On an inspection boat the cover of the battery housing is also the platform for mast, camera and two spotlights.

Datum: the cover's centre; x starboard, y forward.
- Housing: 190 x 142 mm with 10 mm corners, a lip and sponge gasket round its edge, and M3 threads at x = ±87 and ±34.8, y = ±63.
- Mast foot: 44 mm across, at y = 1, four M3 threads on a 34 mm circle, at 45 degrees.
- Camera: M3 threads at x = ±16, y = 45.
- Mast and camera leads go down through the cover at x = 0 under each, in ribbed cable bushes pressed into 12 mm holes from below; their plugs, 8 x 4 mm, pass the bushes' 9.7 mm bore. Both bases bring O-rings of 14 mm bore.
- Spotlight brackets: M4 threads at x = ±73, y = -51 and -29.
- Two M12 x 1 panel sockets at x = ±28, y = -47, with O-rings, without nuts.
- Roof strike: 98 N on the mast, 175 mm up.
- IP67, sun, brackish spray. 50 a year.

A roof strike puts 98 × 0.175 = 17 N·m into the middle of this cover, so it has to be a structural plate. I choose 4 mm 5052 aluminium. Half the moment goes to each side of the foot; even a strip no wider than the 44 mm foot then sees only about 73 MPa.

Four millimetres also gives the M12 x 1 sockets four turns of thread, so they need no nuts. The outline follows the housing, 190 x 142 mm with 10 mm corners, and the plate lands on its lip, which limits the gasket's squeeze.

Mast, camera and brackets are screwed on from below through plain holes, with an O-ring under each screw's head. The top stays free of heads apart from the eight that hold the cover down. The two 12 mm lead holes lie inside the bases' O-rings.

The plate is laser cut, drilled and tapped, then tumbled and anodised black, which keeps glare out of the cameras.

CAD program (build123d, mm):

```python
"""Pod lid."""

import math
from build123d import *

CLEAR = {3: 3.4, 4: 4.5, 5: 5.5, 6: 6.6, 8: 9}  # clearance holes by screw size
SHEET = 3
THICK = 4
SIDES = (1, -1)
DECK_Z = 280
GASKET_GAP = 2
BAR_H = 15
BAR_TOP = DECK_Z + BAR_H
PLATE_Z = BAR_TOP + SHEET
FRICTION_T = {5: 1, 6: 1.6}
POD_W = 190
POD_L = 142
POD_H = 81.5
POD_Y = 529
POD_R = 10
POD_TOP = PLATE_Z + POD_H
POD_LID_Z = POD_TOP + GASKET_GAP + THICK
POD_SCREWS = (174, 126)
LID_WAY = 12
POD_SOCKET_AT = (28, 482)  # the spotlights plug into the lid
MAST_Y = 530
FOOT_PCD = 34
SPOT_X = 64
SPOT_Y = 484
SPOT_TAB = 8
SPOT_EAR_T = 8
SPOT_SCREWS = (-6, 16)
CAMERA_Y = 574
CAMERA_SCREWS = 32


def sin(angle):
    return math.sin(math.radians(angle))


def cos(angle):
    return math.cos(math.radians(angle))


def ring_of(diameter, count, start=0):
    """Evenly spaced places on a pitch circle."""
    return [(diameter / 2 * cos(start + 360 * k / count), diameter / 2 * sin(start + 360 * k / count)) for k in range(count)]


def corners(width, length):
    return [(sx * width / 2, sy * length / 2) for sx, sy in ((-1, -1), (1, -1), (1, 1), (-1, 1))]


def drills(places, d, plane=Plane.XY):
    """A sketch of equal holes."""
    with BuildSketch(plane) as sketch, Locations(*places):
        Circle(d / 2)
    return sketch.sketch


def facing(origin, z, x=None):
    """The place at origin whose z axis points the given way."""
    return Location(Plane(origin, x_dir=x or ((0, 1, 0) if abs(z[0]) > 0.5 else (1, 0, 0)), z_dir=z))


def pod_screws():
    return corners(*POD_SCREWS) + corners(POD_SCREWS[0] / 2.5, POD_SCREWS[1])


def spot_bracket_place(side):
    """A spotlight's bracket stands on edge, outboard of its tab."""
    return facing((side * (SPOT_X + (SPOT_TAB + SPOT_EAR_T) / 2 + FRICTION_T[5]) - SPOT_EAR_T / 2, SPOT_Y, POD_LID_Z), (1, 0, 0))


def spot_screws():
    return [(spot_bracket_place(side) * Pos(x, 0, SPOT_EAR_T / 2)).position for side in SIDES for x in SPOT_SCREWS]


def mast_screws():
    return [(x, MAST_Y - POD_Y + y) for x, y in ring_of(FOOT_PCD, 4, 45)]


def camera_screws():
    return [(s * CAMERA_SCREWS / 2, CAMERA_Y - POD_Y) for s in SIDES]


def pod_sockets():
    return [(s * POD_SOCKET_AT[0], POD_SOCKET_AT[1] - POD_Y) for s in SIDES]


def lid_ways():
    return [(0, y - POD_Y) for y in (MAST_Y, CAMERA_Y)]


with BuildPart() as lid:
    with BuildSketch():
        RectangleRounded(POD_W, POD_L, POD_R)
    extrude(amount=THICK)
    for places, d in ((pod_screws() + mast_screws() + camera_screws(), CLEAR[3]), ([(p.X, p.Y - POD_Y) for p in spot_screws()], CLEAR[4]), (pod_sockets(), 12), (lid_ways(), LID_WAY)):
        extrude(drills(places, d), amount=THICK, mode=Mode.SUBTRACT)

result = lid.part
```
